Depths run inward from the end of a linear module's base, heights from its screw's axis. This part closes that end and holds the screw's two 8 x 22 x 7 bearings against 1.4 kN either way. The base has a channel 30 wide, floor at −27.5, and M3 threads at ±21.5, heights −26 and −15.5. Side covers 34.2 apart fix to it with an M3 at depth 5, height 0. It carries a sealing strip at +15.7 (M2.5 at ±9.5, depth 5.8) and a 25 x 16 bumper ring, face at depth 24.5, taking 2.5 kN. Carriage parts lower down, up to −15.4, and to −12.2 around ±9.5, come as near as depth 12.7 when the bumper is squeezed by its full 4.5. Outside go a bearing plate (M3 at ±10, ±10) and a motor housing (M3 at ±9, −26 and −18; 3 mm dowels at ±21.5, −5). The screw must be centred on the carriage at assembly. Make 1,000 yearly.

Nearly every feature is a bore or a face, so I mill it from 6061-T6 bar. A 12 mm plate bears on the base's end, and a 12 mm boss reaches in between the side covers.

The bearing bore is 22 H7 and 13.7 mm deep. The 14 mm pair stands 0.3 mm proud, so the plate outside can clamp it against the 17 mm shoulder. From the inner side a 24.6 mm seat, 3.5 mm deep, grips the bumper by 0.4 mm and puts its face at depth 24.5. Between the two seats 6.8 mm of metal takes thrust from both sides.

The boss's underside is a 13.8 mm radius running into 40° slopes. The carriage's parts stop 0.7 mm short of the boss at the bumper's full squeeze, and would pass under it if they ran on. A tenon finds the channel with 0.3 mm of play, and the 3.4 mm base holes leave 0.2 mm each way. The nut can therefore centre the block before it is tightened.

The model, in build123d:

```python
"""Bearing block. x = 0 is the base's end, with depths toward -X; z = 0 is the base's underside, 33 below the screw's axis."""

import math
from build123d import *

STROKE, OVERTRAVEL = 150, 10
AXIS_Z = 33
PITCH = {2.5: 0.45, 3: 0.5, 4: 0.7, 5: 0.8}
TAP_DRILL = {2.5: 2.05, 3: 2.5, 4: 3.3, 5: 4.2}
CLEAR = {2.5: 2.9, 3: 3.4, 4: 4.5}
THREAD = 7  # usual depth of a blind thread
CBORE_D = 6
DOWEL_L = 8
DOWEL_TIGHT = 2.98
LEAD_IN = 0.5
BASE_X = 10
BASE_L = 290
BASE_W = 52
BLOCK_X = BASE_X + BASE_L
CHANNEL_Y = 15
FLOOR_Z = 5.5
END_Y, END_Z = 21.5, (7, 17.5)
END_HOLES = [(s * END_Y, z) for s in (-1, 1) for z in END_Z]
WALL_IN = 17.1
SEAT_Z = 48.7
SIDE_SCREW_X = 5
SIDE_THREAD = 5.3
CLAMP_SCREW_Y = 9.5
CLAMP_X = 5.8
BLOCK_R = 1
BLOCK_T, BLOCK_LOW, BLOCK_TOP, BLOCK_CBORE = 12, 2.5, 55, 5.5
BOSS_L, BOSS_R, BOSS_SLOPE = 12, 13.8, 40  # carries side covers, sealing strip and bumper; the carriage's lower parts stop just short of it, and would pass under
TENON_L, TENON_TOP, TENON_PLAY = 4, 9.5, 0.3  # finds the channel, and leaves the block the 0.2 of its screw holes to centre on the screw
FIXED = (8, 22, 7)
SHOULDER_D = 17
NIP = 0.3  # the pair stands proud of its seat, so that the retainer clamps it without end play
FIXED_SEAT = 2 * FIXED[2] - NIP
RETAINER_HOLES = [(y, z) for y in (-10, 10) for z in (-10, 10)]
BUMPER_D = 25
BUMPER_L = 16
BUMPER_PRESS = 0.4
BUMPER_SQUEEZE = 4.5
PLATE_R = 1.5
FOOT_HOLES = [(y, z) for y in (-9, 9) for z in (7, 15)]
FOOT_DOWELS = [(s * END_Y, 28) for s in (-1, 1)]
NUT_FLANGE = (29, 23, 5)
PAD_L = 13
PAD_PITCH = 26
SLIDER_L = 2 * PAD_PITCH + PAD_L
COVER_L = 115
TRAVEL = STROKE + 2 * OVERTRAVEL
TRAVEL_X = BLOCK_X - COVER_L / 2 - BUMPER_SQUEEZE - TRAVEL / 2  # the carriage at mid stroke
BLOCK_BUMPER_SEAT = BUMPER_L - (BLOCK_X - BOSS_L - TRAVEL_X - TRAVEL / 2 - SLIDER_L / 2 - NUT_FLANGE[2])


def symmetric(half):
    """Corners (u, v, radius) of a whole outline, from those of its right half, listed from the bottom up."""
    return [*half, *[(-u, *rest) for u, *rest in reversed(half)]]


def outline(corners):
    with BuildSketch() as sketch:
        Polygon(*[c[:2] for c in corners], align=None)
        for u, v, radius in (c for c in corners if len(c) == 3):
            fillet(sketch.vertices().sort_by_distance((u, v, 0))[0], radius)
    return sketch.sketch


def turned(*points):
    """A solid about Z from (radius, z) points."""
    with BuildPart() as part:
        with BuildSketch(Plane.XZ):
            with BuildLine():
                Polyline(*points, close=True)
            make_face()
        revolve(axis=Axis.Z)
    return part.part


def point(d):
    """Length of a 118 degree drill point."""
    return 0.3 * d


def drill_depth(m, thread):
    return thread + 2 * PITCH[m]


def tapped(m, thread):
    r, deep = TAP_DRILL[m] / 2, drill_depth(m, thread)
    return turned((0, 0), (m / 2, 0), (m / 2, -thread), (r, -thread), (r, -deep), (0, -deep - point(2 * r)))


def bore(d, depth, lead_in=0.0):
    mouth = [(d / 2 + lead_in, 0), (d / 2, -lead_in)] if lead_in else [(d / 2, 0)]
    return turned((0, 0), *mouth, (d / 2, -depth), (0, -depth))


def reamed(d, depth, past=0.6):
    r = (round(d, 1) - 0.2) / 2
    return turned((0, 0), (d / 2 + 0.3, 0), (d / 2, -0.3), (d / 2, -depth), (r, -depth), (r, -depth - past), (0, -depth - past - point(2 * r)))


def facing(axis, at, spots):
    """Places on the face that looks along axis ("+X" and so on); spots are the other two coordinates, in the order x, y, z."""
    k, sign = "XYZ".index(axis[1]), 1 if axis[0] == "+" else -1
    return [Location(Plane((*spot[:k], at, *spot[k:]), z_dir=[sign * (i == k) for i in range(3)])) for spot in spots]


def about_axis(spots):
    return [(y, AXIS_Z + z) for y, z in spots]


BLOCK_OUTLINE = symmetric([(BASE_W / 2, BLOCK_LOW, BLOCK_R), (BASE_W / 2, BLOCK_TOP, PLATE_R)])
BOSS_KEEL = AXIS_Z - BOSS_R / math.cos(math.radians(BOSS_SLOPE))
BOSS_OUTLINE = [(0, BOSS_KEEL, BOSS_R), *symmetric([(WALL_IN, BOSS_KEEL + WALL_IN * math.tan(math.radians(BOSS_SLOPE)), 2), (WALL_IN, SEAT_Z, 0.8)])]
TENON_OUTLINE = symmetric([(CHANNEL_Y - TENON_PLAY, FLOOR_Z + TENON_PLAY, 1.2), (CHANNEL_Y - TENON_PLAY, TENON_TOP, 1.2)])


def tenon(way):
    with BuildPart() as part:
        extrude(Plane.YZ * outline(TENON_OUTLINE), TENON_L, dir=(way, 0, 0))
        chamfer(part.faces().sort_by(Axis.X)[-1 if way > 0 else 0].edges(), LEAD_IN)
    return part.part


def boss(way, bumper_seat):
    """The part of a block that reaches in between the side covers, from x = 0 toward way."""
    end = "+X" if way > 0 else "-X"
    with BuildPart() as part:
        extrude(Plane.YZ * outline(BOSS_OUTLINE), BOSS_L, dir=(way, 0, 0))
        chamfer(part.faces().sort_by(Axis.X)[-1 if way > 0 else 0].edges(), LEAD_IN)
        with Locations(*facing(end, way * BOSS_L, [(0, AXIS_Z)])):
            add(bore(BUMPER_D - BUMPER_PRESS, bumper_seat, LEAD_IN), mode=Mode.SUBTRACT)
        with Locations(*facing("+Z", SEAT_Z, [(way * CLAMP_X, s * CLAMP_SCREW_Y) for s in (-1, 1)])):
            add(tapped(2.5, THREAD), mode=Mode.SUBTRACT)
        with Locations(*facing("+Y", WALL_IN, [(way * SIDE_SCREW_X, AXIS_Z)]), *facing("-Y", -WALL_IN, [(way * SIDE_SCREW_X, AXIS_Z)])):
            add(tapped(3, SIDE_THREAD), mode=Mode.SUBTRACT)
    return part.part


with BuildPart() as block:
    extrude(Plane.YZ * outline(BLOCK_OUTLINE), BLOCK_T)
    with Locations(*facing("+X", BLOCK_T, END_HOLES)):
        add([bore(CBORE_D, BLOCK_CBORE), bore(CLEAR[3], BLOCK_T)], mode=Mode.SUBTRACT)
    add([boss(-1, BLOCK_BUMPER_SEAT), tenon(-1)])
    with Locations(*facing("+X", BLOCK_T, [(0, AXIS_Z)])):  # 22 H7 for a pair of 708 bearings
        add([bore(FIXED[1], FIXED_SEAT, LEAD_IN), bore(SHOULDER_D, BLOCK_T + BOSS_L)], mode=Mode.SUBTRACT)
    with Locations(*facing("+X", BLOCK_T, about_axis(RETAINER_HOLES) + FOOT_HOLES)):
        add(tapped(3, THREAD), mode=Mode.SUBTRACT)
    with Locations(*facing("+X", BLOCK_T, FOOT_DOWELS)):
        add(reamed(DOWEL_TIGHT, DOWEL_L / 2), mode=Mode.SUBTRACT)

result = block.part
```
